Between the two planetary stages of a small greased reducer, this gear takes 0.21 N m from the first stage's carrier and drives three planets of 20 teeth, module 0.4, on a 7.2 mm radius, at up to about 1,400 rpm. From the output carrier's outer face, that carrier fills 0 to 1.9 mm, the planets 2.1 to 5.3 mm and the first carrier 5.5 to 7.2 mm, and the motor's shaft ends at 7.4 mm. At the centre the first carrier has a 4 mm bore, and the output carrier a bronze bush of 2.03 mm bore; the gear must turn with the first and run free in the second; the reducer goes into an artificial hand, 100 a year.

A 7.2 mm centre distance with 20-tooth planets needs 2 × 7.2 / 0.4 − 20 = 16 teeth. Each planet takes 210 / 3 / 3.2 = 22 N at the pitch circle, easy for 42CrMo4.

The motor's shaft leaves no room for a bearing above, so the gear is held by the first carrier and steadied from below. One turned blank gives all three steps, and the teeth are hobbed on it:

- A 4.015 mm stub is pressed into the first carrier. Being smaller than the 5.4 mm root circle, it leaves a shoulder that sets the height. It is 0.015 mm too large for the 4 mm bore, so it grips with about 375 MPa and, at a friction of 0.12, holds 1.5 N m. At 0.04 mm too large the pressure would be about 1,000 MPa, and the carrier would yield. Torsion in the stub is only 17 MPa.
- The teeth are 3.4 mm long, the planets' full width and a little more.
- A 1.96 mm pilot reaches 1.7 mm into the output carrier and keeps the gear central among its planets.

The model, in CadQuery:

```python
"""Second sun. The output carrier's outer face lies at z = 69.5."""

import math
import cadquery as cq

MODULE = 0.4
SUN_TEETH = 16
BACKLASH = 0.05
PLANET_Z = (76.9, 71.6)
CARRIER_Z = ((75, 76.7), (69.5, 71.4))
SUN_STUB = 4
SUN_PILOT = 2
STUB_GRIP = 0.015  # the stub's diameter is this much too large for the first carrier's bore


def polar(r, angle):
    return r * math.cos(math.radians(angle)), r * math.sin(math.radians(angle))


def flank_points(teeth, inner, outer, play):
    """Radius and half the tooth's angle at three places up a 20 degree involute."""
    pitch, involute = MODULE * teeth / 2, lambda a: math.tan(a) - a
    base = pitch * math.cos(math.radians(20))
    half = (math.pi * MODULE / 2 - play) / (2 * pitch) + involute(math.radians(20))
    start = max(inner, base)
    return [(r, math.degrees(half - involute(math.acos(base / r)))) for r in (start, (start + outer) / 2, outer)]


def gear_outline(teeth, z, dedendum=1.25, addendum=1, play=BACKLASH):
    """A spur gear with a tooth on +x."""
    root, tip, step = MODULE * (teeth / 2 - dedendum), MODULE * (teeth / 2 + addendum), 360 / teeth
    flank = flank_points(teeth, root, tip, play)
    gear = cq.Workplane("XY", origin=(0, 0, z))
    for i in range(teeth):
        up, down = [polar(r, i * step - a) for r, a in flank], [polar(r, i * step + a) for r, a in flank[::-1]]
        gear = gear.moveTo(*up[0]) if i == 0 else gear.lineTo(*up[0])
        gear = (
            gear.threePointArc(up[1], up[2])
            .lineTo(*down[0])
            .threePointArc(down[1], down[2])
            .lineTo(*polar(root, i * step + flank[0][1]))
            .lineTo(*polar(root, (i + 1) * step - flank[0][1]))
        )
    return gear.close()


SUN_SHAFT = [(0, CARRIER_Z[1][0] + 0.2), (SUN_PILOT / 2 - 0.2, CARRIER_Z[1][0] + 0.2), (SUN_PILOT / 2 - 0.02, CARRIER_Z[1][0] + 0.4), (SUN_PILOT / 2 - 0.02, PLANET_Z[1] + 1),
             ((SUN_STUB + STUB_GRIP) / 2, PLANET_Z[1] + 1), ((SUN_STUB + STUB_GRIP) / 2, CARRIER_Z[0][1] - 0.2), (SUN_STUB / 2 - 0.2, CARRIER_Z[0][1]), (0, CARRIER_Z[0][1])]

shaft = cq.Workplane("XZ").polyline(SUN_SHAFT).close().revolve(360, (0, 0, 0), (0, 1, 0))
sun = gear_outline(SUN_TEETH, PLANET_Z[1]).extrude(CARRIER_Z[0][0] - PLANET_Z[1]).union(shaft)

result = sun
```
